- Forms both sides and the underside of a control cabinet on castors.
- Datum: middle of the plan, at floor level; x across, y to the rear.
- End frames at y = ±423 mm: 710 mm wide, underside at 90 mm, lower corners of 70 mm radius. Roof strips cover the sides' top edges; their underside is at 1638 mm and curves down at front and rear with a 68 mm radius.
- A doorway in each side: 802 mm wide, from 250 to 1480 mm up.
- A 4 mm floor plate, 560 × 810 mm, lies on the underside.
- Passing through the underside: M12 castor stems at (±205, ±335); a 100 mm cable hole at (-170, 195); a 50 mm water hole at (-235, -170); an M32 gland at (60, 260); the 114 mm air opening of a 120 mm fan at (0, -150), with M4 screws 105 mm apart.
- Left side: two M4 fixings at y = 153 and 203, 175 mm up.
- Load: about 330 kg in all. Dusty shop.
- 60 a year.

One strip of 2 mm S235 makes both sides and the underside, so no seam runs along the lower corners. These are rolled to 70 mm outside radius to follow the end frames. The blank is about 3.74 × 0.85 m, with the doorways and the larger holes laser-cut while it is flat.

The shell is 846 mm deep, so the end frames close over its edges. The doorways leave only 22 mm of sheet at each upright edge, and the shell relies on the frames there for stiffness. About 160 mm remains above and below each doorway.

The castor holes are 13 mm and lie within the 4 mm floor plate, which spreads the 0.8 kN from each castor; the thin sheet does not take it alone. The two side fixings get 5.4 mm holes for press-in nuts, since 2 mm of sheet is too thin for a useful M4 thread.

The model, in CadQuery:

```python
"""Cabinet shell. Both sides and the floor, rolled from one sheet."""

import cadquery as cq


def corners(u, v):
    return [(-u, -v), (u, -v), (u, v), (-u, v)]


SCREW = {3: (0.5, 2.5, 3.4, 6.5, 5.5, 2.5), 4: (0.7, 3.3, 4.5, 8.5, 7, 3), 5: (0.8, 4.2, 5.5, 10.5, 8.5, 4), 6: (1, 5, 6.6, 11.5, 10, 5), 8: (1.25, 6.8, 9, 15, 13, 6),
         10: (1.5, 8.5, 11, 18, 16, 8), 12: (1.75, 10.2, 13.5, 21, 18, 10), 16: (2, 14, 17.5, 30, 24, 14), 20: (2.5, 17.5, 22, 40, 30, 17)}
CLINCH = {4: (5.4, 7.9, 2), 6: (8.7, 11, 4)}  # self-clinching nuts: hole, body, height
MAIN_HOLE = 100
SHEET = 2
SIDE_HOLE = 50
DUCT_Y = (-25, 111)
DUCT_TAB = (90, 186)  # a cable duct on the floor has a box at each end, screwed on by a tab of this width and top; the second box is screwed to this shell
CABINET_AT = (3840, -135, 0)
CAB_W = 710
CAB_D = 850
CAB_FLOOR = 90
CAB_TOP = 1640
CAB_R = 70
DOOR_Z = (250, 1480)
DOOR_HALF = 401
DOOR_MID, DOOR_OPENING = sum(DOOR_Z) / 2, (2 * DOOR_HALF, DOOR_Z[1] - DOOR_Z[0])
CASTERS = corners(205, 335)
FLOOR_HOLE = (-170, 195)
FAN_BORE = 114
GLAND = 32
GLAND_AT = (60, 260)
FAN_AT = (0, -150)
FAN_SCREWS = [(FAN_AT[0] + u, FAN_AT[1] + v) for u, v in corners(52.5, 52.5)]
RACK_LANE = -235
WATER_Y = -170

w, d = CAB_W / 2, CAB_D / 2 - SHEET
top = CAB_TOP - SHEET

# The bent sheet, with round corners at the top of both sides
inside = (
    cq.Workplane("XY", origin=(0, 0, CAB_FLOOR + SHEET))
    .box(CAB_W - 2 * SHEET, 2 * d, top - CAB_FLOOR - SHEET, centered=(True, True, False))
    .edges("|Y and <Z").fillet(CAB_R - SHEET)
)
shell = (
    cq.Workplane("XY", origin=(0, 0, CAB_FLOOR))
    .box(CAB_W, 2 * d, top - CAB_FLOOR, centered=(True, True, False))
    .edges("|Y and <Z").fillet(CAB_R)
    .cut(inside)
    .edges("|X and >Z").fillet(CAB_R - SHEET)
)

# Door openings
doors = (
    cq.Workplane("XY", origin=(0, 0, DOOR_MID))
    .box(2 * CAB_W, *DOOR_OPENING)
    .edges("|X").fillet(2)
)
shell = shell.cut(doors)

# Holes in sheet for self-clinching nuts
duct_y, duct_z = sum(DUCT_Y) / 2 - CABINET_AT[1], DUCT_TAB[1] - 11
shell = shell.cut(
    cq.Workplane("YZ", origin=(-w, 0, 0))
    .pushPoints([(duct_y - 25, duct_z), (duct_y + 25, duct_z)])
    .circle(CLINCH[4][0] / 2)
    .extrude(SHEET)
)

# Floor holes
for points, diameter in (
    (CASTERS, 13),
    ([FLOOR_HOLE], MAIN_HOLE),
    ([(RACK_LANE, WATER_Y)], SIDE_HOLE),
    ([GLAND_AT], GLAND + 0.5),
    ([FAN_AT], FAN_BORE),
    (FAN_SCREWS, SCREW[4][2]),
):
    shell = shell.cut(
        cq.Workplane("XY", origin=(0, 0, CAB_FLOOR))
        .pushPoints(points)
        .circle(diameter / 2)
        .extrude(SHEET)
    )

result = shell
```
